Design the still half of a small robot gripper. It is screwed to the wrist's roll horn and carries the servo that moves the other finger.

Datum: centre of the roll horn's face, X forward along the roll axis.

- Horn: 16 mm across, four 1.6 mm holes on a 12 mm circle, at 45°; screws enter 3 mm at most. Centre recess 5 mm wide, 1.2 mm deep.
- Jaw servo, standing on its tail: x = 4 to 24, y = ±11.5, z = -17 to 17, axis along Y at x = 14, z = 7.5. Holes for 2 mm screws at x = 6 and 22, z = -15, both sides. Its plug enters from +Y, at x = 4.2 to 8, z = -7.6 to 2. On both sides the moving jaw's cheeks turn about the axis, with a radius of 8.5 mm.
- The moving fingertip, 58.2 mm from that axis, closes at x = 69, z = -10.3, with up to 9 N.
- A soft inlay fills the gripping face from x = 37 to 67.5, narrowing from 27 to 6 mm wide.
- A camera mount behind the horn's plane needs two M2 screws at y = -10.3, z = ±6.5.
- Indoors; 1,500 a year.

The servo hides everything behind it, so the horn's and the camera mount's screws go in first and their heads must sink. They lie in channels in a 4 mm plate, and the channels run out at its top so that a mould core can draw. Under each horn screw 2 mm remains, and a 5 mm screw would enter the horn by 3 mm. That is the horn's limit, with nothing to spare, so these screws are ordered 4.9 mm long at most. They enter by 2.9 mm, which also allows for a plate moulded 0.1 mm thin.

The servo's tail stands in a seat 8 mm deep, held by two screws from each flank. Round its floor and at its mouth, inside corners have a 1.1 mm radius against cracking. A gutter round the servo's land and a wider mouth above keep those radii clear of its edges. Between them, up to z = -13, the seat's four upright corners would be sharp, and the screws that draw the flanks in sit only about 2 mm away, so cracks could start there. Each corner therefore has a groove of 0.3 mm radius, sunk 0.35 mm into the flank beside the servo's edge and run up into the mouth. It leaves 0.2 mm before the nearer screw hole; a radius of 0.4 mm would leave only 0.04 mm, too thin to fill. The grooves start at z = -16.6. Below them the floor's radii still meet in four sharp corners, about 1 mm high. These corners and the grooves are the first places to look for cracks.

The finger narrows from 30 mm to about 9 mm at the tip. Behind the inlay 2.2 mm of back remains. Where the finger is 19 mm wide, the back alone sees 9 × 22 / (19 × 2.2² / 6) = 13 MPa. Ribs in the recess key the inlay.

It is moulded in PC-ABS with three slides.

The part in CadQuery (millimetres):

```python
"""Fixed jaw. Origin on the face of the roll horn."""

import math
import cadquery as cq

JAW_X, JAW_OFF = 14, 7.5
WALL = 2.5
DRAFT = 1
FINE_DRAFT = 0.6
SLIP, NIP = 0.1, 0.05  # play a side round a servo, and where its screws draw walls or cheeks in
LEAD_IN = 0.4
CLEAR_2 = 2.2
SINK_D, SINK_H = 4.3, 2  # counterbore for a 2 mm pan head
SUNK_D, SUNK_H = 4, 1.2  # counterbore of the screws that hold a servo's tail
SPIGOT_D, SPIGOT_H = 4.8, 0.8  # centres a plate in the recess of a horn
TAIL = 24.5
HALF = 10
FACE = 11.5
CIRCLE = 12
HOLES = [(x, y) for x in (7.5, -22.5) for y in (-8, 8)]
TAIL_HOLES = HOLES[2:]
CHEEK_HALF = 17.5
PLATE_T, PLATE_TOP, PLATE_HALF = 4, 17.5, 14.2
SHELF_X = PLATE_T + 2 * (HALF + SLIP)  # far wall of the last servo's seat
JAW_BACK, JAW_HALF, JAW_WALL_TOP, JAW_RAMP = -20, 15, -9, 29
CORNER_R, GUTTER, MOUTH_H = 1.1, 0.7, 4  # inside corners of the fixed jaw, and their reliefs under and beside the servo
GROOVE_R = 0.3  # grooves at the seat's upright corners; a larger radius comes too near the screw holes
FINGER_TIP, FINGER_SHOULDER, FINGER_SLOPE = 58.2, 24.6, 0.68
FINGER_SHIFT = 10.8  # the fixed finger has the outline of the moving one, this much further out
FINGER = [(36.2, 9.5, 20), (FINGER_TIP, 4.6, 4.8)]
PAD = [(26.3, 13.6, 0.6), (35.1, 7.8, 20), (56.6, 3.1, 3.3)]
PAD_T, PAD_RIBS = 2.4, [(-4.2, 12), (0, 20), (4.2, 12)]
PAD_PROUD = 0.4
BACK_R = 2.2
FIXED_FACE = [(35.3, -13.5), (FINGER_TIP + FINGER_SHIFT, -10.3)]
FIXED_BACK = [(44, JAW_BACK, 60), (63, -15.8, 12), (FINGER_TIP + FINGER_SHIFT, -13.3)]
MOUNT_SINK = 2.4
MOUNT_SCREWS = [(-10.3, -6.5), (-10.3, 6.5)]
FAR = 60


def lean(depth, angle=DRAFT):
    return depth * math.tan(math.radians(angle))


def outline(*corners):
    """A face through corners (u, v) or (u, v, radius)."""
    points = [c[:2] for c in corners]
    face = cq.Sketch().polygon([*points, points[0]])
    for u, v, radius in (c for c in corners if len(c) == 3):
        face = face.vertices(cq.selectors.NearestToPointSelector((u, v, 0))).fillet(radius).reset()
    return face


def panel(u0, u1, v0, v1, *radius):
    return outline((u0, v0, *radius), (u1, v0, *radius), (u1, v1, *radius), (u0, v1, *radius))


def about_u(*half):
    """An outline that is symmetric about its first axis."""
    return outline(*half, *[(u, -v, *r) for u, v, *r in reversed(half)])


def about_v(*half):
    return outline(*half, *[(-u, v, *r) for u, v, *r in reversed(half)])


def ring(diameter, start=0):
    """The four screws of a horn."""
    return [(diameter / 2 * math.cos(math.radians(a)), diameter / 2 * math.sin(math.radians(a))) for a in (start + 90 * k for k in range(4))]


def level(z):
    return cq.Workplane("XY", origin=(0, 0, z))


def along_x(profile):
    """A bar with the profile (y, z)."""
    return cq.Workplane("YZ", origin=(-FAR, 0, 0)).placeSketch(profile).extrude(2 * FAR)


def along_y(profile, reach=FAR):
    """A bar with the profile (x, z), as far as reach to either side."""
    return cq.Workplane("XZ", origin=(0, reach, 0)).placeSketch(profile).extrude(2 * reach)


def from_above(z):
    return cq.Workplane(cq.Plane(origin=(0, 0, z), xDir=(1, 0, 0), normal=(0, 0, -1)))


def spigot(diameter):
    """The pilot that centres a plate in its horn."""
    return cq.Workplane("YZ").circle(diameter / 2).extrude(-SPIGOT_H).faces("<X").edges().chamfer(LEAD_IN)


def tail_holes(body, points, half):
    """Cuts the counterbored cross holes for a servo's tail, from both flanks."""
    for s in (1, -1):
        side = cq.Workplane("XZ", origin=(0, s * half, 0)).pushPoints(points)
        body = body.cut(side.circle(CLEAR_2 / 2).extrude(s * (half - FACE + 0.5)))
        body = body.cut(side.circle(SUNK_D / 2).extrude(s * SUNK_H))
    return body


def finger_plan(half, start, shift=0.0):
    shoulder = FINGER_SHOULDER + (CHEEK_HALF - half) / FINGER_SLOPE
    return about_u((start, half), *[(x + shift, y, r) for x, y, r in [(shoulder, half, 6), *FINGER]])


def fixed_face(x):
    (x0, z0), (x1, z1) = FIXED_FACE
    return z0 + (z1 - z0) * (x - x0) / (x1 - x0)


def make_fixed_pad():
    """The soft inlay of the finger: it fills the recess down to 2.2 mm from the finger's back."""
    x0, tip = PAD[0][0] + FINGER_SHIFT - 2, FINGER_TIP + FINGER_SHIFT
    floor = [(x, z + WALL - 0.3, *r) for x, z, *r in FIXED_BACK]
    profile = outline((x0, fixed_face(x0) + PAD_PROUD), (x0, floor[0][1]), *floor, (tip + 1, fixed_face(tip + 1) + PAD_PROUD))
    inlay = (
        from_above(fixed_face(tip) + PAD_PROUD + 0.2)
        .placeSketch(about_u(*[(x + FINGER_SHIFT, y, r) for x, y, r in PAD]))
        .extrude(12, taper=DRAFT)
        .intersect(along_y(profile))
    )
    for y, length in PAD_RIBS:  # ribs of the finger key it and keep it thin
        rib = panel(x0, x0 + length, y - 0.65, y + 0.65, 0.6)
        inlay = inlay.cut(from_above(fixed_face(x0) - PAD_T).placeSketch(rib).extrude(10, taper=-FINE_DRAFT))
    return inlay


def horn_plate(face, z0, z1):
    """The plate by which a hand is screwed to the roll horn; its inner face has draft."""
    side = outline((0, z0), (PLATE_T, z0), (PLATE_T - lean(z1 - z0, FINE_DRAFT), z1), (0, z1))
    return cq.Workplane("YZ").placeSketch(face).extrude(PLATE_T).intersect(along_y(side)).union(spigot(SPIGOT_D))


def head_floor(points, sink, z):
    """Where the head of the screw at z bears in its channel, whose floor has draft."""
    return PLATE_T - sink + lean(max(v for _, v in points) - z, FINE_DRAFT)


def head_channels(points, sink, width, top):
    """Room for the screw heads behind the servo: channels that run out at the plate's top, as the seat's core draws."""
    low = min(z for _, z in points) - width / 2
    half = width / 2 + lean(top - low, FINE_DRAFT)
    channels = [panel(head_floor(points, sink, top), PLATE_T + 1, -y - half, -y + half) for y in sorted({round(y, 3) for y, _ in points})]
    return from_above(top).placeSketch(*channels).extrude(top - low, taper=FINE_DRAFT)


HAND_SCREWS = ring(CIRCLE, 45)  # 4.9 long at most, for the horn lets them enter 3


def jaw_seat(floor):
    """The room of the jaw servo. Its round corners clear the servo's sharp edges: a gutter runs round the land that it stands on, grooves run up beside its edges, and the walls step back above its screws."""
    top, ramp = JAW_WALL_TOP + 2 * CORNER_R, JAW_WALL_TOP - MOUTH_H
    draft = lean(top - floor, FINE_DRAFT)
    x0, x1, half = PLATE_T - draft, SHELF_X + draft, FACE + NIP + draft
    mouth = (
        from_above(top)
        .placeSketch(panel(x0, x1, -half - CORNER_R, half + CORNER_R, CORNER_R))
        .extrude(top - ramp, taper=FINE_DRAFT)
        .intersect(along_x(about_v((FACE, ramp), (JAW_HALF, top))))  # the step is the servo's lead-in
    )
    low, deep, wide = floor - GUTTER + CORNER_R + NIP, FACE + 2 * NIP + GROOVE_R, 2 * GROOVE_R + NIP
    slope = lean(low - floor, FINE_DRAFT)
    grooves = (
        level(low)
        # each reaches into both flanks, and widens up into the mouth
        .placeSketch(*[panel(x, x + wide, -deep, deep, GROOVE_R) for x in (PLATE_T - slope, SHELF_X + slope - wide)])
        .extrude(ramp + 1 - low, taper=-FINE_DRAFT)
        .intersect(along_x(about_v((FACE - 1, low - 1), (JAW_HALF, low + JAW_HALF - FACE), (JAW_HALF, top))))  # their lower ends slope
    )
    land = level(floor - GUTTER).placeSketch(panel(PLATE_T + 2, SHELF_X - 2, 2 - FACE, FACE - 2)).extrude(GUTTER, taper=60)
    lead_in = outline((SHELF_X, JAW_WALL_TOP - LEAD_IN - 0.1), (SHELF_X + 1, JAW_WALL_TOP + LEAD_IN + 0.1), (SHELF_X, top))
    return (
        from_above(top)
        .placeSketch(panel(x0, x1, -half, half))
        .extrude(top - floor + GUTTER, taper=FINE_DRAFT)
        .faces("<Z")
        .edges()
        .fillet(CORNER_R)
        .cut(land)
        .union(mouth)
        .union(grooves)
        .union(along_y(lead_in, FACE))
    )


def jaw_well():
    """Cored out between servo and pad."""
    half = JAW_HALF - WALL - 0.3
    return (
        from_above(JAW_WALL_TOP)
        .placeSketch(panel(SHELF_X + 2.2, PAD[0][0] + FINGER_SHIFT - 2, -half, half, 2))
        .extrude(JAW_WALL_TOP - JAW_BACK - WALL, taper=DRAFT)
        .faces("<Z")
        .edges()
        .fillet(WALL / 2)
    )


def round_back(body, start):
    """Rounds the edges between a finger's back and its flanks."""
    faces = body.faces().vals()

    def at_back(edge):
        middle = edge.positionAt(0.5)
        tilts = [f.normalAt(middle).z for f in faces if any(edge.isSame(e) for e in f.Edges())]
        return middle.x > start and any(t < -0.5 for t in tilts) and any(abs(t) < 1e-3 for t in tilts)

    return body.edges().filter(at_back).fillet(BACK_R)


floor = JAW_OFF - TAIL - SLIP
jaw = along_y(outline((0, JAW_BACK, 1), *FIXED_BACK, *FIXED_FACE[::-1], (JAW_RAMP, JAW_WALL_TOP, 2), (0, JAW_WALL_TOP)))
jaw = jaw.intersect(level(-FAR).placeSketch(finger_plan(JAW_HALF, -1, FINGER_SHIFT)).extrude(2 * FAR))
jaw = round_back(jaw, 1.5)
jaw = jaw.union(horn_plate(about_v((PLATE_HALF + 0.2, floor), (PLATE_HALF + 0.2 - lean(PLATE_TOP - floor, FINE_DRAFT), PLATE_TOP, 3)), floor, PLATE_TOP))
jaw = jaw.edges(cq.selectors.NearestToPointSelector((PLATE_T, 0, JAW_WALL_TOP))).fillet(CORNER_R)  # the plate's root
jaw = (
    jaw.cut(jaw_seat(floor))
    .cut(jaw_well())
    .cut(make_fixed_pad())
    .cut(head_channels(HAND_SCREWS, SINK_H, SUNK_D, PLATE_TOP))
    .cut(head_channels(MOUNT_SCREWS, MOUNT_SINK, SINK_D, PLATE_TOP))
    .cut(cq.Workplane("YZ").pushPoints(HAND_SCREWS + MOUNT_SCREWS).circle(CLEAR_2 / 2).extrude(PLATE_T))
)
jaw = tail_holes(jaw, [(JAW_X + y, JAW_OFF + x) for x, y in TAIL_HOLES], JAW_HALF)

result = jaw
```
